Two plastic connector housings, one at the top and one at the bottom of a battery module, are mounted on painted steel sheet. The same gasket seals each flange to its sheet, to IP65.

- Flange: 54 x 72 mm. On one housing the middle of each side is notched, 14 mm wide and 5.5 deep.
- Opening in the sheet, on the same centre: 29 x 51 mm, corner radius 8. The housing's back passes through it.
- Four screws with 6 mm shoulders, on 42 x 60 mm, pass through the gasket. They stop the flange 2.0 mm from the sheet at one place and 2.1 mm at the other.
- One housing must be able to float 1 mm sideways.
- The smaller seat is a flat of 60 x 80 mm.
- 60,000 a year.

Because the screws' shoulders fix the gap, the gasket needs only the right free thickness. Closed-cell EPDM foam of 3 mm is squeezed by 33% in the 2.0 mm gap and by 30% in the 2.1 mm one, so one part serves both places. Foam also gives sideways, which lets the floating housing move.

- The window equals the opening in the sheet, 29 x 51 mm with 8 mm corners. The foam stays clear of the housing's back and seals right up to the edge.
- Outside it is 55 x 73 mm. At the notches the flange still presses on 7 mm of foam along the long sides and 5 mm along the short ones.
- The four holes are 6 mm, close on the shoulders, with 3.5 mm of foam left to the outer edge. That is enough for a steel-rule die.
- An adhesive back holds it on the sheet while the housing is fitted.

CAD program (CadQuery, mm):

```python
"""Flange gasket."""

import cadquery as cq


def corners(length, width):
    return [(i * length / 2, j * width / 2) for j in (-1, 1) for i in (-1, 1)]


FLANGE_SIZE = (54, 72)
FLANGE_SCREWS = corners(42, 60)
CUTOUT = (29, 51, 8)
SHOULDER_D = 6
FOAM = 3  # gasket under each flange


def grown(size, by):
    return size[0] + 2 * by, size[1] + 2 * by


size = grown(FLANGE_SIZE, 0.5)
radius = 4
thickness = FOAM
holes = FLANGE_SCREWS
d = SHOULDER_D
window = CUTOUT

opening = (
    cq.Workplane("XY")
    .rect(window[0], window[1])
    .extrude(thickness)
    .edges("|Z")
    .fillet(window[2])
)

piece = (
    cq.Workplane("XY")
    .rect(*size)
    .extrude(thickness)
    .edges("|Z")
    .fillet(radius)
    .faces(">Z")
    .workplane(origin=(0, 0, thickness))
    .pushPoints(holes)
    .hole(d)
    .cut(opening)
)

result = piece
```
